Two small radars on a spraying drone share a sheet bracket, which must be held to a level 20 mm round crossbar. The bracket's flat back touches the front of the bar. Centred on the bar, it has four M3 clearance holes at 22 mm to each side and 17 mm above and below, in line with threads in the back of the forward radar. A fifth hole in the middle lines up with a fifth thread in that radar and with a 3.4 mm hole through the bar, which sets the radar's aim. Radars and bracket weigh about 0.4 kg and can see 2.5 g, some 10 N, with steady rotor vibration and wet spray. The screws must be reached from behind. The yearly need is 400.

The load is small, so what matters is that the radars don't turn or rattle loose. A saddle behind the bar, screwed through to the radar, traps the bar between itself and the bracket.

Its section is the same all along, so it is sawn from a 6061 extrusion to 66 mm and only needs drilling. The channel is half round and open to the front. The back is 3 mm thick over the bar, and the two feet are 3.9 mm thick. A channel of just the bar's size would leave nothing for tolerance: a tight one won't go over the bar, and in a deep one the feet meet the bracket first and the bar rattles. An extrusion of this size can be some 0.3 mm out, so the channel is 20.6 mm wide, and the feet stop 0.6 mm short of the seated bar's front. That leaves 0.3 mm at worst for the bar's own tolerance, and the screws pinch the bar.

The feet reach 23 mm above and below the centre, which leaves a screw head at 17 mm clear of the curved back. The fifth screw passes through saddle, bar and bracket, and it alone fixes the angle, so nobody has to aim the radar. On a fully round back its flat head would touch only along a line, with 0.3 mm of air under its edges, and could work loose. So the extrusion has a flat 6 mm wide along the middle of its back, enough for the 5.5 mm head, and the metal under it is the full 3 mm thick.

The model, in build123d:

```python
"""Radar saddle."""

from collections import namedtuple
from build123d import *

PITCH = {3: 0.5, 4: 0.7, 5: 0.8, 6: 1, 8: 1.25}
CLEAR = {3: 3.4, 4: 4.5, 5: 5.5, 6: 6.6, 8: 9}
BAR_D = 20
SADDLE_PLAY = 0.6       # the channel is this much wider than the bar, and the feet stop this far short of its front
RADAR_SCREW = (22, 17)
BRACKET_W = 66
BOTH = (1, -1)
Bore = namedtuple("Bore", "at along d depth kind", defaults=["drill"])     # kind: drill, flat, ream or tap (then d and depth are the thread's)


def facing(at, out):
    return Plane(Vector(at), z_dir=Vector(out)).location


def outline(points, radius=0):
    """A face through (x, y) or (x, y, corner radius)."""
    corners = [p[:2] for p in points]
    turning = sum(a[0] * b[1] - a[1] * b[0] for a, b in zip(corners, corners[1:] + corners[:1]))
    with BuildSketch(mode=Mode.PRIVATE) as sketch:
        Polygon(*(corners if turning > 0 else corners[::-1]), align=None)
        for x, y, *own in points:
            if r := own[0] if own else radius:
                fillet(sketch.vertices().sort_by_distance((x, y, 0))[0], r)
    return sketch.sketch.face()


def pilot(bore):
    """Diameter and depth of the drill under a thread."""
    return round(bore.d - PITCH[bore.d] + 0.01, 1), bore.depth + 2 * PITCH[bore.d]


def drilled(bores):
    """What drills, reamers and taps take out."""
    cuts = []
    for bore in bores:
        d, depth = pilot(bore) if bore.kind == "tap" else (bore.d, bore.depth)
        thread = [(bore.d / 2, bore.depth), (d / 2, bore.depth)] if bore.kind == "tap" else []
        point = 0.3 * d * (bore.kind != "flat")
        profile = [(0, -0.5), (bore.d / 2, -0.5), *thread, (d / 2, depth), (0, depth + point)]
        cuts.append(facing(bore.at, bore.along) * Solid.revolve(Face(Wire.make_polygon([(r, 0, z) for r, z in profile])), 360, Axis.Z))
    return cuts


def saddle_section():
    """Across the crossbar: x toward the tail, y up. The bar's centre is the origin, and the bar is seated at the back of the channel."""
    front, wide = SADDLE_PLAY - BAR_D / 2, BAR_D + SADDLE_PLAY
    with BuildSketch(mode=Mode.PRIVATE) as section:
        # the back's corners leave a flat 6 mm wide for the fifth screw's head
        add(outline([(front, -23), (-5.5, -23), (-5.5, -13, 0.6), (13, -13, 10), (13, 13, 10), (-5.5, 13, 0.6), (-5.5, 23), (front, 23)], 1))
        with Locations((-SADDLE_PLAY / 2, 0)):
            Circle(wide / 2, mode=Mode.SUBTRACT)
            Rectangle(wide, wide, align=(Align.MAX, Align.CENTER), mode=Mode.SUBTRACT)
    return section.sketch.face()


RADAR_SCREWS = [(a * RADAR_SCREW[0], b * RADAR_SCREW[1]) for a in BOTH for b in BOTH]
SADDLE_BORES = [Bore((x, -5.5, z), (0, -1, 0), CLEAR[3], 5) for x, z in RADAR_SCREWS] + [Bore((0, 13, 0), (0, -1, 0), CLEAR[3], 5)]

with BuildPart() as saddle:
    extrude(Plane.YZ * saddle_section(), BRACKET_W / 2, both=True)
    add(drilled(SADDLE_BORES), mode=Mode.SUBTRACT)

result = saddle.part
```
